The steering servo of our delivery robot rides on the front axle beam. Design what holds it there; 100 a year.

Datum is the beam's axis at mid-width, x to the rear. The beam is a steel tube 60 mm across. The servo stands upright with its mounting face 80 mm above the axis and its shaft, pointing down, at x = 45. It has a 60 mm spigot and four M8 screws on an 88 mm square; its flange is 110 mm square.

Below the face, 30 to 43 mm above the axis, a 105 mm steering arm points rearward and swings 32° each way, staying within 74 mm of the middle. At one full lock a drag link, 22 mm thick and 18 mm above the axis, crosses the line 85 mm left of the middle at x = 106.

The servo's peak torque is 400 N·m. Expect spray and constant shaking.

The arm needs an open space between servo and beam, so the bracket is a bridge: a flat top for the servo and a leg on each side. One piece of 6.35 mm S235, laser-cut and folded twice, does it without a tool.

The legs stand 170 mm apart over their outsides, 157 inside, so the arm swings freely between them. The drag link loads them most at full lock, where its line passes 76.4 mm from the servo's shaft and 120 mm from the datum. At peak torque it pulls with 400 N·m / 0.0764 m = 5.2 kN, which twists the bracket on the beam with 5.2 kN × 0.12 m = 620 N·m. So the legs take 620 N·m / 0.164 m = 3.8 kN each, fore and aft, which is in their stiff direction. They also share the pull sideways, in their weak one: 2.6 kN × 47 mm = 122 N·m each at the top of the beam, where a 60 mm width of leg starts to yield at 95 N·m and yields right through at 142 N·m. So they don't give way, but with little to spare, and in S235 they can keep a slight bend after peak torque, which would shift the steering. The bracket must be cut from S355MC instead: it folds to the same radius, and starts to yield only at 143 N·m.

Each leg is cut to the beam's 60 mm circle and wraps about 150° of it. That locates the bracket and gives some 78 mm of weld per leg. The top runs from 40 mm ahead of the axis to 103 behind, enough for the whole flange. The legs' lower rear corners are cut off at a slant; left square, the left one would hit the drag link at full lock.

CAD program (OpenSCAD, mm):

```openscad
// Servo bracket. A bridge that saddles the beam, whose axis is y.

$fn = 96;

WHEELBASE = 700;
TYRE_D = 460;
AXLE_X = WHEELBASE / 2;
AXLE_Z = TYRE_D / 2;
ENDS = [-1, 1];  // front, rear
SIDES = [-1, 1];  // left, right
PLATE = 6.35;
CLEAR_8 = 9;  // hole for an M8 screw
AXLE_D = 60;
SERVO_X = -AXLE_X + 45;
SERVO_SCREW = 44;
SERVO_PILOT = 60;
SERVO_Z = 310;
SERVO_BRACKET = [-40, 103, 170];

// a leg's lower edge above the beam's axis, its rear corner, and its upright part under the top
SERVO_LEG = [8, 50, 40];
SERVO_BEND = 8;

front = SERVO_BRACKET[0];
rear = SERVO_BRACKET[1];
width = SERVO_BRACKET[2];
top = SERVO_Z - AXLE_Z;
low = SERVO_LEG[0];
corner = SERVO_LEG[1];
upright = SERVO_LEG[2];
eps = 0.1;

// Upright rectangle, centred on the y axis, with its two upper corners rounded.
module arch(width, bottom, top, radius) {
    hull() {
        for (side = SIDES)
            translate([side * (width / 2 - radius), top - radius])
                circle(radius);
        translate([-width / 2, bottom])
            square([width, 1]);
    }
}

// Sheet bent at right angles into a bridge, with that inside radius.
module bent_section(thickness, radius) {
    difference() {
        arch(width, low, top, radius + thickness);
        arch(width - 2 * thickness, low - eps, top - thickness, radius);
    }
}

// What the legs lose, seen from the side: the slanted rear corner and the room for the beam.
module leg_cutout() {
    slant = [rear - corner, top - upright - low];
    over = 0.1;  // share of the slant by which the cut runs past the leg
    start = [corner, low] - over * slant;
    end = [rear, top - upright] + over * slant;
    polygon([start, [end[0], start[1]], end]);
    circle(d = AXLE_D);
}

module top_hole(d) {
    translate([0, 0, top - 2 * PLATE])
        cylinder(d = d, h = 2 * PLATE + eps);
}

difference() {
    translate([front, 0, 0])
        rotate([90, 0, 90])
            linear_extrude(rear - front)
                bent_section(PLATE, SERVO_BEND);

    rotate([90, 0, 0])
        linear_extrude(2 * width, center = true)
            leg_cutout();

    translate([SERVO_X + AXLE_X, 0, 0]) {
        top_hole(SERVO_PILOT + 0.4);
        for (x = ENDS, y = SIDES)
            translate([x * SERVO_SCREW, y * SERVO_SCREW, 0])
                top_hole(CLEAR_8);
    }
}
```
